Finish the left end of a drone's wing, and house two small devices there. The skins, 0.8 mm thick, end at a section of 90 mm chord and 13 mm thickness; the tip may add up to 80 mm of span. A position lamp, 4 mm across and 17 long, must shine outward. A sealed stop button, with a body 12 mm across and 8.5 deep, is pressed from below by a handler who stands clear of the rotors. Their leads arrive inside the wing about 41 mm ahead of the trailing edge; the button's, 2 mm thick, leaves the side of its body, 6 mm up. The piece sees air loads, a firm thumb and rain. Sixty left ones are needed a year.

The button takes 8.5 mm of a section that is only 12.5 mm thick there, so there is no point in hollowing the tip. I print it solid in PA12 powder, with the pocket and lead ways in it, and paint it.

- **Shape:** 70 mm of span. The chord shrinks to 50 mm, the leading edge sweeps back and the end rises by 6.5 mm.
- **Spigot:** 12 mm long, inside the skins, which bond onto it flush.
- **Button:** a 12.2 mm pocket from below, 13 mm outside the joint and close to the thickest part of the section. Over 3 mm of nylon remains above it to take the thumb's push.
- **Lamp:** a 4.2 mm hole runs outward through the whole tip and comes out under its upturned end, close to the leading edge, where the lamp shows. The same hole brings its lead.
- **Button's lead:** a second 4.2 mm way, which overlaps the lamp's, from the joint into the pocket. Without a slot, the button can't go in with its lead on: about 4 mm of nylon closes the way from below, and the pocket leaves only 0.1 mm round the body for a lead of 2 mm. So a slot beside the pocket, 4 mm wide and 10 mm long, runs from the underside up into this way. The lead rises through it with the button, and has room to turn from the body's side into the way. The slot is filled with sealant once the button is in.

The part in build123d (millimetres):

```python
"""Left wing tip. The left one holds the stop button, 1.2 m outside the nearest rotor

The origin is on the wing's trailing edge at the boom: x forward, y outward, z up. The skins end at y = 1405.
"""

import math
from bisect import bisect
from functools import cache
from build123d import *

LEFT, RIGHT = 1, -1
GLUE = 0.15
BOOM_Y = 425
HALF_SPAN = 1900
WING_CHORD = 280
WING_SWEEP = 7.7
WING_TAPER = 0.135  # chord lost per mm of span
FOIL_UP, FOIL_DOWN = 0.08, 0.058  # of the chord
WING_WALL = 0.8
SKIN_TO = 1405
TIP_ROWS = [(1435, -194, -112, 6.6, 4.8, 0.5), (1458, -197, -127, 5.6, 4, 2.5), (HALF_SPAN - BOOM_Y, -200, -150, 4, 2.8, 6.5)]
BUTTON_AT, BUTTON_D, BUTTON_DEEP = (-141, 1418, -5), 12, 8.5  # the stop button, under the left wing tip


def flowing(rows, places, s):
    """The row at s, on curves that pass through the rows at their places and never overshoot them."""
    rates = [[(v - u) / (q - p) for u, v in zip(a, b)] for a, b, p, q in zip(rows, rows[1:], places, places[1:])]
    slopes = [rates[0], *([2 * p * q / (p + q) if p * q > 0 else 0 for p, q in zip(a, b)] for a, b in zip(rates, rates[1:])), rates[-1]]
    k = min(max(bisect(places, s) - 1, 0), len(rows) - 2)
    h = places[k + 1] - places[k]
    t = (s - places[k]) / h
    return [(1 + 2 * t) * (1 - t) ** 2 * a + t * (1 - t) ** 2 * h * p + t * t * (3 - 2 * t) * b + t * t * (t - 1) * h * q
            for a, b, p, q in zip(rows[k], rows[k + 1], slopes[k], slopes[k + 1])]


def row_at(rows, x):
    return flowing(rows, [r[0] for r in rows], x)


def rod(d, a, b):
    a, b = Vector(a), Vector(b)
    return Solid.make_cylinder(d / 2, (b - a).length, Plane(a, z_dir=b - a))


def foil_height(u):
    """The aerofoil's height at u of the chord from its nose; 1 at the crest."""
    return 2.6 * math.sqrt(max(u, 0)) * (1 - u)


def foil_side(chord, high, edge, wall=0.0, cut=0.0):
    """Points (distance from the trailing edge, height) on one face of an aerofoil with a blunt trailing edge, drawn in by wall and shortened by cut."""
    shares = [(1 - cut / chord) * (k / 14) ** 2 for k in range(15)]
    face = lambda u: Vector(chord * (1 - u), high * foil_height(u) + edge * u)
    normal = lambda u: (face(max(u - 1e-4, 0)) - face(u + 1e-4)).normalized().rotate(Axis.Z, 90) if u else Vector(1, 0)
    return [face(u) - normal(u) * wall for u in shares]


def foil(y, x0, x1, up, down, z, incidence, wall=0.0):
    """A wing section at y from the trailing edge (x0, z) to the leading edge x1; with wall, the room inside it."""
    rise, cut = math.tan(math.radians(incidence)), 9 * wall if wall > 0 else wall
    faces = []
    for high, way in ((up, 1), (down, -1)):
        points = foil_side(x1 - x0, high, 0.8, wall, cut)
        points[-1] = Vector(cut, max(points[-1].Y, 0.3))
        faces.append([Vector(x0 + p.X, y, z + p.X * rise + way * p.Y) for p in points])
    round_nose = faces[0][::-1] + faces[1][1:]
    return Wire([Edge.make_spline(round_nose, parameters=list(range(len(round_nose)))), Edge.make_line(faces[1][-1], faces[0][-1])])


def wing_row(y):
    """Trailing edge, leading edge and the heights over and under the chord, y out from the boom."""
    tail, chord = -y * math.tan(math.radians(WING_SWEEP)), WING_CHORD - WING_TAPER * y
    return y, tail, tail + chord, FOIL_UP * chord, FOIL_DOWN * chord


def frame(origin, z_dir, x_dir=None):
    return Location(Plane(origin, x_dir=x_dir, z_dir=z_dir))


def handed(make):
    """A piece that is drawn for the left, and mirrored for the right."""
    left = cache(make)

    def piece(side, *args):
        with BuildPart() as part:
            add(left(*args))
            if side == RIGHT:
                mirror(about=Plane.XZ, mode=Mode.REPLACE)
        return part.part
    return piece


def point(place, x=0.0, y=0.0, z=0.0):
    return (place * Pos(x, y, z)).position


def along_y(d, x, z, y0, y1):
    return rod(d, (x, y0, z), (x, y1, z))


def wing_end(rows, y0, y1, wall=0.0):
    """A piece of the outer wing between y0 and y1 through rows that end in their rise."""
    laid = [row_at(rows, y0 + (y1 - y0) * k / 6) for k in range(7)]
    return Solid.make_loft([foil(*r, 0, wall) for r in laid])


def wing_plug(y0, y1, wall):
    return Solid.make_loft([foil(*wing_row(y), 0, 0, wall) for y in (y0, y1)], ruled=True)


LAMP_AT = frame((-150, 1452, 1), (0, 1, 0))


@handed
def plain_tip():
    rows = [(*wing_row(SKIN_TO - 25), 0), (*wing_row(SKIN_TO), 0), *TIP_ROWS]
    with BuildPart() as tip:
        add(wing_end(rows, SKIN_TO + 0.3, rows[-1][0]))
        add(wing_plug(SKIN_TO - 12, SKIN_TO + 1.3, WING_WALL + GLUE))
        add(rod(4.2, point(LAMP_AT, z=-70), point(LAMP_AT, z=30)), mode=Mode.SUBTRACT)  # for the lamp
    return tip.part


side = LEFT

x, y, z = BUTTON_AT
with BuildPart() as tip:
    add(plain_tip(side))
    if side == LEFT:
        add([rod(BUTTON_D + 0.2, (x, y, -20), (x, y, z + BUTTON_DEEP + 0.1)), along_y(4.2, x - 6, point(LAMP_AT).Z, SKIN_TO - 14, y)], mode=Mode.SUBTRACT)
        # A slot from below, through which the lead rises with the button; it is filled with sealant afterwards
        add(Solid.make_box(4, 10, 20 + point(LAMP_AT).Z, Plane((x - 8, y - 11, -20))), mode=Mode.SUBTRACT)

result = tip.part
```
